A small servo motor and a flat strain-wave reducer sit in line in a 62 mm bore of a robot's tool head, and this part joins them and closes the reducer's grease room toward the motor. The motor is 40 mm square with a 30 mm spigot 2.5 high, four holes for M3 on 46 and an 8 mm shaft 25 long, with an oil seal round it in the flange; the shaft must pass right through the reducer's generator, which ends 12 mm above the reducer's mounting face and whose 18 mm hub stands 1 mm below it. The reducer's case, 62 mm across with a groove for a 45 x 1 O-ring, is held by eight M3 on 56 that run on into the floor of the bore; one lies 22.5 degrees to either side of each motor screw. Peak torque is 23 N m, and the grease is never renewed. 400 a year.

Motor and reducer must share one axis, so I turn the part from 6061-T6 bar with both seats in one chucking: the 62 mm outside, with 0.04 mm of play, and the 30 mm bore for the motor's spigot.

The thickness is 10 mm. The shaft then stands 15 mm above the reducer's face and passes the generator by 3 mm. It is also thick enough for blind threads: the motor's four M3 go 6.5 mm deep, and about 2 mm of metal remains over the drill's point, so no grease creeps out along them.

Around the bore on the motor's side, a step 0.75 mm deep and 1.4 wide holds a 30 x 1 O-ring. The other face is left plain, as the reducer brings its own groove. Eight clearance holes let the case screws through; at 23 N m each carries only 23 / 0.028 / 8 = 103 N.

The part in OpenSCAD (millimetres):

```openscad
// J6 adapter. Shuts the grease room of J6: an O-ring lies on each of its faces,
// and the motor's screw holes are blind. The gear is greased for life.
// z = 0 is the face on the motor; the reducer's mounting face lies at z = 10.

$fn = 96;
eps = 0.01;

PILOT_PLAY = 0.04;  // off the diameter of each spigot
DRILL_POINT = 140;
M3_PITCH = 0.5;
M3_CLEARANCE = 3.4;
THIN_DEPTH = 0.75;
THIN_WIDTH = 1.4;
ADAPTER_T = 10;
J6_CASE_D = 62;
J6_CASE_PCD = 56;

J6_MOTOR_SPIGOT = 30;
J6_MOTOR_PCD = 46;
J6_MOTOR_SCREW = 3;
J6_MOTOR_SCREW_DEPTH = 6.5;

ADAPTER_R = (J6_CASE_D - PILOT_PLAY) / 2;
ADAPTER_BORE = J6_MOTOR_SPIGOT / 2;
BORE_CHAMFER = 0.3;
RIM_CHAMFER = 0.4;

ADAPTER_PROFILE = [
    [ADAPTER_BORE, THIN_DEPTH + BORE_CHAMFER],
    [ADAPTER_BORE + BORE_CHAMFER, THIN_DEPTH],
    [ADAPTER_BORE + THIN_WIDTH, THIN_DEPTH],
    [ADAPTER_BORE + THIN_WIDTH, 0],
    [ADAPTER_R - RIM_CHAMFER, 0],
    [ADAPTER_R, RIM_CHAMFER],
    [ADAPTER_R, ADAPTER_T],
    [ADAPTER_BORE, ADAPTER_T]
];

module ring(pcd, count, phase = 0) {
    for (k = [0 : count - 1])
        rotate(phase + 360 * k / count)
            translate([pcd / 2, 0, 0])
                children();
}

// A blind tapped hole, sunk upwards from z = 0.
module tapped(d, pitch, depth) {
    r = d / 2;
    core = (d - pitch) / 2;  // the radius of the drill that goes first
    deep = depth + 2 * pitch;
    rotate_extrude()
        polygon([
            [0, -eps],
            [r, -eps],
            [r, depth],
            [core, depth],
            [core, deep],
            [0, deep + core / tan(DRILL_POINT / 2)]
        ]);
}

difference() {
    rotate_extrude($fn = 192)
        polygon(ADAPTER_PROFILE);

    // through
    ring(J6_CASE_PCD, 8, 22.5)
        translate([0, 0, -eps])
            cylinder(d = M3_CLEARANCE, h = ADAPTER_T + 2 * eps);

    // motor
    ring(J6_MOTOR_PCD, 4, 45)
        tapped(J6_MOTOR_SCREW, M3_PITCH, J6_MOTOR_SCREW_DEPTH);
}
```
